Inside a glider's hull, a piston follows the oil in a reservoir through 70 mm of stroke. It runs dry in an aluminium bore of 128 mm; a rolling diaphragm, 0.8 mm thick and made for a 120 mm piston, does the sealing.

Measure back from the oil-side face. At mid stroke the diaphragm's fold lies 20 mm back, and it moves half as far as the piston. A clamping disc is held on the face by a central M4 × 12 screw, which reaches 8.4 mm in. From behind, a coil spring of 108 mm outside diameter pushes with 21 to 48 N on a seat 14 mm back. Two sensor wires end in M3 studs, 6 mm long, 30 mm either side of centre on that same level. At full stroke a stop ring, 55 to 64 mm in radius, meets the piston 48.4 mm back.

Overfilling can bring 2 bar. Storage reaches 50 °C. Make 30 a year.

Dry running in aluminium points to acetal, turned from rod. Its growth sets the fit. From 20 to 50 °C a 127.6 mm guide gains about 0.33 mm on the bore, so it starts with 0.4 mm of play.

Only the last 5 mm of the length guides at that size. Ahead of it the body is 120 mm across for 42 mm. The fold travels from 2.5 to 37.5 mm behind the face and is 2 mm deep, so it stays on this part.

The floor is 14 mm thick, which places the spring's seat and gives blind threads for the M4 screw and both wire ends; no hole passes through to the oil. At 2 bar it bends to about 1.25 × 0.2 × (56 / 14)² = 4 MPa. Behind it the piston is bored to 112 mm, which clears the spring by 2 mm all round and leaves a 4 mm wall. The rear rim lands on the stop ring.

The model, in CadQuery:

```python
"""Reservoir piston.

X is its axis and runs back from the oil: the oil-side face lies at X = -69.36, and FORE points away from the oil.
"""

import cadquery as cq

FORE = (1, 0, 0)
AFT = (-1, 0, 0)
PITCH = {2: 0.4, 2.5: 0.45, 3: 0.5, 4: 0.7, 5: 0.8, 6: 1, 8: 1.25, 10: 1.5, 12: 1.75}


def tapped(at, along, size, depth):
    pitch = PITCH[size]
    mouth = cq.Plane(origin=at, normal=along)
    thread = cq.Workplane(mouth).circle(size / 2).extrude(depth)
    core = cq.Workplane(mouth).circle((size - pitch) / 2).extrude(depth + 3 * pitch)
    return thread.union(core)


DECK_X = -134
STROKE = 70
RESERVOIR_BORE = 64
DECK_T = 26
DECK_FACE = DECK_X + DECK_T
CLAMP_GAP = 0.64  # squeezes the diaphragm by 20%, at its rim and under the retainer
PISTON_X, PISTON_R, PISTON_FLOOR = (DECK_FACE + STROKE / 2 + 3 + CLAMP_GAP, -21), 60, 14
WIRE_POT_Y = 30
PISTON_OUTSIDE = [(PISTON_X[0], PISTON_R - 1.5), (PISTON_X[0] + 1.5, PISTON_R), (PISTON_X[1] - 6, PISTON_R), (PISTON_X[1] - 6, RESERVOIR_BORE - 1),
                  (PISTON_X[1] - 5, RESERVOIR_BORE - 0.2), (PISTON_X[1], RESERVOIR_BORE - 0.2)]  # the acetal has room to grow up to 55 C
PISTON_INSIDE = [(PISTON_X[0] + PISTON_FLOOR, 0), (PISTON_X[0] + PISTON_FLOOR, PISTON_R - 4), (PISTON_X[1], PISTON_R - 4)]
PISTON_HOLE = tapped((PISTON_X[0], 0, 0), FORE, 4, 9.5)
WIRE_END_HOLES = [tapped((PISTON_X[0] + PISTON_FLOOR, side * WIRE_POT_Y, 0), AFT, 3, 7.5) for side in (1, -1)]

part = (
    cq.Workplane("XY")
    .polyline([(PISTON_X[0], 0), *PISTON_OUTSIDE, *reversed(PISTON_INSIDE)])
    .close()
    .revolve(360, (0, 0, 0), (1, 0, 0))
)
for hole in [PISTON_HOLE, *WIRE_END_HOLES]:
    part = part.cut(hole)

result = part
```
